Job: carry a bundle of cables, each 3 to 9 mm thick, along one side of a mobile robot, past a lifting plate that moves up and down beside them. No cable may stray into the plate's path.

Datum: the floor under the robot's middle; x forward, y to the side.
- Two steel posts carry the part. Both tops are 177 above the floor. The rear one covers x -84 to -76 and y 212 to 236, the front one x 184 to 208 and y 208 to 216.
- The lifting plate is a disc of 380 diameter about the middle, and passes this height.
- A cover lies above, its underside at 230.
- Cables are laid from above and must be held down against driving shocks.
- Indoors, dry. 600 a year, two to a robot.

The posts are 260 apart and the cables need support all the way, so I use a folded U: 50 wide, 28 high and 286 long, from x -90 to 196. It overlaps the front post by 12 and covers the rear one.

Centred at y 224, its inner wall stands at 199, which is 9 clear of the disc's edge. That wall is what keeps a loose cable out of the lift. The top edge, at 205, leaves 25 under the cover for laying cables in.

Laser-cut S235, 2 mm thick, folds easily to a 2 mm inside radius and welds to the posts. Three pairs of 6 mm holes in the floor, 20 apart across the channel and 110 apart along it, take cable ties.

The part in CadQuery (millimetres):

```python
"""Cable channel. A folded U; its origin is the middle of its underside, which lies at x 53, y 224 and 177 above the floor."""

import cadquery as cq

TIE_HOLE = 6
TIE_PITCH = 20
CHANNEL_X = (-90, 196)
CHANNEL_W, CHANNEL_H, CHANNEL_T, CHANNEL_TIES = 50, 28, 2, (-110, 0, 110)
SIDES = (1, -1)  # left, right; or front, rear


def trough(inset):
    return (
        cq.Workplane("XY", origin=(0, 0, inset))
        .box(CHANNEL_X[1] - CHANNEL_X[0], CHANNEL_W - 2 * inset, CHANNEL_H - inset, centered=(True, True, False))
        .edges("|X and <Z")
        .fillet(2 * CHANNEL_T - inset)
    )


CHANNEL_HOLES = [(x, end * TIE_PITCH / 2) for x in CHANNEL_TIES for end in SIDES]

channel = trough(0).cut(trough(CHANNEL_T))
channel = channel.cut(cq.Workplane("XY").pushPoints(CHANNEL_HOLES).circle(TIE_HOLE / 2).extrude(CHANNEL_T))

result = channel
```
